Run one pole's current along a power strip, past five outlet blocks. Positions are from the case's inlet end.

- Feed: a crimp splice for 1.5 to 2.5 mm², 14 mm long and centred at 90.5 mm. The wire fills half of it.
- Ten solder forks in line, two per block. The first stands at 112.6 mm on the earth pole, the last at 584.8 mm on line and neutral. The forks are 0.6 mm thick and will be cut to suit the wire.
- An M4 bracket screw may cross at 590.5 mm, its axis 6 mm in front of the wire's. Keep 3 mm from it.

The load is 10 A, all of which may go to the last block, in still air at 45 °C. Stay below 5 A/mm². The same piece should serve line, neutral and earth, three to a strip, which makes 60,000 a year.

At 5 A/mm² the wire needs at least 2 mm², and the splice takes no more than 2.5 mm². Round copper of 1.8 mm diameter has 2.54 mm², the splice's nominal top size, and runs at 3.9 A/mm². Over its full length it has 3.4 milliohm and loses 0.34 W at 10 A.

The wire is 498 mm long, from the splice's middle at 90.5 mm to 588.5 mm. That passes the last fork by 3.4 mm and stays 3.5 mm from the bracket screw, so one length serves all three poles.

It stays straight and bare, since every fork lies on one line. Ready-tinned wire solders well and needs no plating afterwards; it is straightened from a coil and cut.

The model, in FreeCAD:

```python
"""Bus wire, along x from its end in the splice: x = 0 lies 90.5 mm from the case's inlet end."""

import FreeCAD as App
import Part
from FreeCAD import Vector

BUS_D = 1.8
BUS_L = 498

result = Part.makeCylinder(BUS_D / 2, BUS_L, Vector(0, 0, 0), Vector(1, 0, 0))
Part.show(result)
```
